- Closes a small wind turbine's generator and carries both its stator and its shaft bearings. Positions run upwind from the joint face.
- Body: a face 149.5 mm across, with an O-ring between 143 and 147.2 mm and tapped holes for four M6 cap screws on a 134 mm circle, each with a 1 mm sealing washer under its head.
- Stator: 130.09 mm outside, 28 mm long, 9 mm of it standing out into the body. Four 6.6 mm notches in its rim, on the screws' circle, let the screws pass. Its coils reach to 31 mm, between radii of 43.9 and 58 mm.
- Magnet rotor: runs 0.5 mm inside the stator.
- Bearings: two, 42 mm outside, filling 25 to 59 mm with their spacer.
- Shaft collar: 26.5 mm across, passing out through the front.
- A rain cup, 53 mm inside, spins over the nose from 56.2 to 63.2 mm.
- Loads: 27 N·m on the stator, 450 N downwind thrust, about 125 W of heat.
- Rain; 20,000 a year.

A 0.5 mm air gap leaves little room for error between stator and bearings. Both seats are therefore in this one piece, and they are turned in the same chucking as the joint face. The blank is an A380 die casting, which conducts the stator's heat out to the wind.

The stator seat is 130 mm across and 19 mm deep, so the stack is pressed by 0.09 mm. Heat eases this fit; the cover screws, which pass 1 mm inside the stack's rim, then key it by its notches against the 27 N·m. The 42 mm bearing seat ends at a 3 mm lip. A circlip groove behind the bearings takes the downwind thrust.

The lip's 27.5 mm hole leaves 0.5 mm round the collar. The nose narrows to 50 mm across and ends at 62 mm, so the rain cup clears it by 1.2 mm, at the cup's rim as in front.

Eight ribs brace the bearing boss, kept inside the coils. Hollows between the screws save metal and stop short of the O-ring. The screw heads lie in 8 mm deep recesses, in swellings on the rim. Their holes are inside the O-ring, so each head seats on a sealing washer.

CAD program (FreeCAD, mm):

```python
"""Front cover. Joint face, stator seat and bearing seat are turned in one chucking, which keeps the air gap even."""

import math
import FreeCAD as App
import Part
from FreeCAD import Vector

STOCK = 0.5  # left on the castings' machined faces
CAST_WALL = 3
CAST_FILLET = 0.8
CHAMFER = 0.5  # on the mouths of bores
STACK = 28
STATOR_D = 130
STATOR_SPIGOT = 9  # the stack stands out of the cover and centres it in the body
COIL_IN_R = 43.9
COLLAR_D = 26.5
MAIN_BEARING = (20, 42, 12)  # 6004-2RZ, whose seals don't rub, so that the rotor starts
BEARING_GAP = 10
BEARING_PITCH = MAIN_BEARING[2] + BEARING_GAP
MAIN_BORE_CLIP = (44.5, 1.85, 1.75)  # groove, its width and the ring's thickness to DIN 472
LIP_GAP = 0.5
LIP_RELIEF = 1
COVER_D, COVER_L, COVER_DRAFT, SWELLING_R, SWELLING_DRAFT, SWELLING_BLEND = 149, 43, 2, 8.6, 1.3, 12
COVER_BOSS_D, COVER_BOSS_L, COVER_LIP, COVER_RIBS, COVER_RIB_L = 50, 19, 3, 8, 10
COVER_SCREWS, COVER_PCD, COVER_SCREW_TURN = 4, 134, 45
COVER_HOLE, COVER_SINK, COVER_SINK_D, SCREW_BOSS_D = 6.4, 8, 11.4, 9.4
SCREW_SLOT_W = 4.8  # opens each cored screw hole to the stator's seat, so that no skin is cast between them
FLUTE_R, FLUTE_W, FLUTE_ARC, FLUTE_PITCH = 65.5, 10, 13, 28  # cored in cover and body, between the lands that hold the stator
SEAM = 0.6  # chamfer on the cover's rim
JOINT_S = 62
CLIP_LAND = 4
FACE_S = JOINT_S + COVER_L
LIP_S = FACE_S + COVER_BOSS_L - COVER_LIP
BEARING_S = LIP_S - MAIN_BEARING[2] - BEARING_PITCH
BOSS_MOUTH_S = BEARING_S - CLIP_LAND
BODY_D = 149.5
ORIGIN, AXIS = Vector(0, 0, 0), Vector(0, 0, 1)


def half_section(corners):
    """The (r, z) outline of a round piece, through corners (r, z) or (r, z, radius)."""
    points = [Vector(c[0], 0, c[1]) for c in corners]
    bends = []
    for i, corner in enumerate(corners):
        point = points[i]
        if len(corner) < 3:
            bends.append((point,))
            continue
        radius = corner[2]
        back = (points[i - 1] - point).normalize()
        ahead = (points[(i + 1) % len(points)] - point).normalize()
        half = back.getAngle(ahead) / 2
        reach = radius / math.tan(half)
        middle = point + (back + ahead).normalize() * (radius / math.sin(half) - radius)
        bends.append((point + back * reach, middle, point + ahead * reach))
    edges = []
    for last, bend in zip(bends[-1:] + bends[:-1], bends):
        edges.append(Part.makeLine(last[-1], bend[0]))
        if len(bend) == 3:
            edges.append(Part.Arc(*bend).toShape())
    return Part.Face(Part.Wire(edges))


def to_axis(contour):
    """The (r, z) outline between a turned contour and its axis."""
    return half_section([(0, contour[0][1]), *contour, (0, contour[-1][1])])


def polar(shape, radius, count, turn):
    """Copies of a shape, evenly spaced around the axis."""
    shape = shape.translated(Vector(radius, 0, 0))
    return [shape.rotated(ORIGIN, AXIS, turn + i * 360 / count) for i in range(count)]


def cover_screws(shape):
    return polar(shape, COVER_PCD / 2, COVER_SCREWS, COVER_SCREW_TURN)


def cover_outline(z, inset=0, swelling_inset=0):
    """The cup's outside, with a blended swelling for each screw."""
    cup_r, swelling_r, screw_r = COVER_D / 2 - inset, SWELLING_R - swelling_inset, COVER_PCD / 2
    # the blend's centre, seen from the axis and from the screw
    blend_r = cup_r + SWELLING_BLEND
    x = (blend_r**2 - (swelling_r + SWELLING_BLEND)**2 + screw_r**2) / (2 * screw_r)
    y = math.sqrt(blend_r**2 - x**2)
    a, b = math.degrees(math.atan2(y, x)), math.degrees(math.atan2(y, x - screw_r))

    def at(radius, angle):
        return Vector(radius * math.cos(math.radians(angle)), radius * math.sin(math.radians(angle)), z)

    edges = []
    pitch = 360 / COVER_SCREWS
    for i in range(COVER_SCREWS):
        turn = COVER_SCREW_TURN + i * pitch
        edges += [
            Part.makeCircle(SWELLING_BLEND, at(blend_r, turn - a), AXIS, turn - b + 180, turn - a + 180),
            Part.makeCircle(swelling_r, at(screw_r, turn), AXIS, turn - b, turn + b),
            Part.makeCircle(SWELLING_BLEND, at(blend_r, turn + a), AXIS, turn + a + 180, turn + b + 180),
            Part.makeCircle(cup_r, Vector(0, 0, z), AXIS, turn + a, turn + pitch - a),
        ]
    return Part.Wire(edges)


def flutes(arc, length, end_r, end_w):
    """Three round-ended hollows between each two screws, from z = 0 up"""
    half = arc / 2
    sections = []
    for z, radius, width in ((0, FLUTE_R, FLUTE_W), (length, end_r, end_w)):
        x, y = radius * math.cos(math.radians(half)), radius * math.sin(math.radians(half))
        sections.append(Part.Wire([
            Part.makeCircle(radius + width / 2, Vector(0, 0, z), AXIS, -half, half),
            Part.makeCircle(width / 2, Vector(x, y, z), AXIS, half, half + 180),
            Part.makeCircle(radius - width / 2, Vector(0, 0, z), AXIS, -half, half),
            Part.makeCircle(width / 2, Vector(x, -y, z), AXIS, 180 - half, 360 - half),
        ]))
    flute = Part.makeLoft(sections, True, True)
    flute = flute.makeFillet(CAST_FILLET, [e for e in flute.Edges if e.CenterOfMass.z > length - 0.1])
    hollows = []
    for turn in (-FLUTE_PITCH, 0, FLUTE_PITCH):
        hollows += polar(flute, 0, COVER_SCREWS, turn)
    return Part.makeCompound(hollows)


def rib_outline(z, inset=0):
    """A round-ended rib between the bearing boss and the coils."""
    width = CAST_WALL + 0.6
    middle = (COVER_BOSS_D / 2 + COIL_IN_R) / 2 - 2.5
    reach = (COIL_IN_R - COVER_BOSS_D / 2 + 1 - width) / 2
    near, far, radius = middle - reach, middle + reach, width / 2 - inset
    return Part.Wire([
        Part.makeCircle(radius, Vector(far, 0, z), AXIS, -90, 90),
        Part.makeLine(Vector(far, radius, z), Vector(near, radius, z)),
        Part.makeCircle(radius, Vector(near, 0, z), AXIS, 90, 270),
        Part.makeLine(Vector(near, -radius, z), Vector(far, -radius, z)),
    ])


def screw_slot_outline(z, inset=0):
    left, right, side = -COVER_HOLE + inset, -inset, SCREW_SLOT_W / 2 - inset
    return Part.makePolygon([Vector(left, -side, z), Vector(right, -side, z), Vector(right, side, z),
                             Vector(left, side, z), Vector(left, -side, z)])


def cover_casting():
    """Ribbed cup with a bearing boss and four screw bosses. The joint face is z = 0"""
    seat, stator, boss, sink = MAIN_BEARING[1] / 2 - STOCK, STATOR_D / 2 - STOCK, COVER_BOSS_D / 2, COVER_SINK_D / 2
    step, floor, nose, head = STACK - STATOR_SPIGOT - STOCK, COVER_L - CAST_WALL, COVER_L + COVER_BOSS_L, COVER_L - COVER_SINK
    mouth, lip, throat = BOSS_MOUTH_S - JOINT_S, LIP_S - JOINT_S - STOCK, COLLAR_D / 2 + LIP_GAP - STOCK
    relief = lip + STOCK + LIP_RELIEF
    hollows = flutes(FLUTE_ARC, floor + STOCK, FLUTE_R, FLUTE_W - 2)

    screw_boss = to_axis([(SCREW_BOSS_D / 2, step), (SCREW_BOSS_D / 2 + 0.5, head - 5, 2), (sink + 1.5, head - 2),
                          (sink + 1.8, floor)]).revolve(ORIGIN, AXIS, 360)

    screw_hole = to_axis([(COVER_HOLE / 2 - 0.3, -STOCK), (COVER_HOLE / 2 - 0.9, head), (sink, head, 0.6),
                          (sink + 0.3, COVER_L)]).revolve(ORIGIN, AXIS, 360)
    slot_inset = (step + STOCK) * math.tan(math.radians(1.5))
    screw_slot = Part.makeLoft([screw_slot_outline(-STOCK), screw_slot_outline(step, slot_inset)], True, True)
    screw_hole = screw_hole.fuse(screw_slot).removeSplitter()

    rib_inset = COVER_RIB_L * math.tan(math.radians(3))
    rib = Part.makeLoft([rib_outline(floor - COVER_RIB_L, rib_inset), rib_outline(floor)], True, True)

    room = to_axis([(stator + 0.2, -STOCK), (stator - 0.4, step), (stator - 1.2, step), (stator - 1.9, floor), (boss + 0.7, floor),
                    (boss, mouth), (seat + 0.2, mouth), (seat - 0.6, lip), (seat - 2, lip), (seat - 2.2, relief), (throat, relief),
                    (throat - 0.2, nose)]).revolve(ORIGIN, AXIS, 360)
    room = room.rotated(ORIGIN, AXIS, COVER_SCREW_TURN)  # the seam lies at a screw, where it doesn't split the wall
    room = room.cut(cover_screws(screw_boss) + polar(rib, 0, COVER_RIBS, 180 / COVER_RIBS))
    room = room.makeFillet(CAST_FILLET, [e for e in room.Edges if abs(e.CenterOfMass.z - floor) < 0.1])
    room = room.fuse(hollows.translated(Vector(0, 0, -STOCK))).removeSplitter()

    cover = Part.makeLoft([cover_outline(-STOCK), cover_outline(COVER_L, COVER_DRAFT, SWELLING_DRAFT)], True, True)
    cover = cover.makeFillet(1, [e for e in cover.Edges if e.CenterOfMass.z > COVER_L - 0.1])
    bearing_boss = to_axis([(boss + 9, floor), (boss + 9, COVER_L), (boss + 1, COVER_L, 7), (boss, nose, 2)]).revolve(ORIGIN, AXIS, 360)
    cover = cover.fuse(bearing_boss).removeSplitter()
    cover = cover.cut(room)
    return cover.cut(cover_screws(screw_hole))


def cover_bores():
    """The (r, z) contours of the stator's seat and of the seat for two 6004 bearings, each from its mouth to its shoulder."""
    stator, seat = STATOR_D / 2, MAIN_BEARING[1] / 2
    mouth, lip = BOSS_MOUTH_S - JOINT_S, LIP_S - JOINT_S
    return ([(stator + 0.4, 0), (stator, 1), (stator, STACK - STATOR_SPIGOT)],
            [(seat + CHAMFER, mouth), (seat, mouth + CHAMFER), (seat, lip)])


casting = cover_casting()
groove, groove_w, _ = MAIN_BORE_CLIP
cover = casting.cut(Part.makeCylinder(BODY_D, 2 * STOCK, Vector(0, 0, -2 * STOCK)))
for contour in cover_bores():
    cover = cover.cut(to_axis(contour).revolve(ORIGIN, AXIS, 360))
cover = cover.cut(Part.makeCylinder(groove / 2, groove_w, Vector(0, 0, BEARING_S - JOINT_S - groove_w)))
rim = half_section([(COVER_D / 2 - SEAM, 0), (COVER_D / 2 + 2, 0), (COVER_D / 2 + 2, SEAM + 2)])
cover = cover.cut(rim.revolve(ORIGIN, AXIS, 360))
through = COVER_L + COVER_BOSS_L + 2
cover = cover.cut(Part.makeCylinder(COLLAR_D / 2 + LIP_GAP, through, Vector(0, 0, -1)))
cover = cover.cut(cover_screws(Part.makeCylinder(COVER_HOLE / 2, through, Vector(0, 0, -1))))

result = cover
Part.show(result)
```
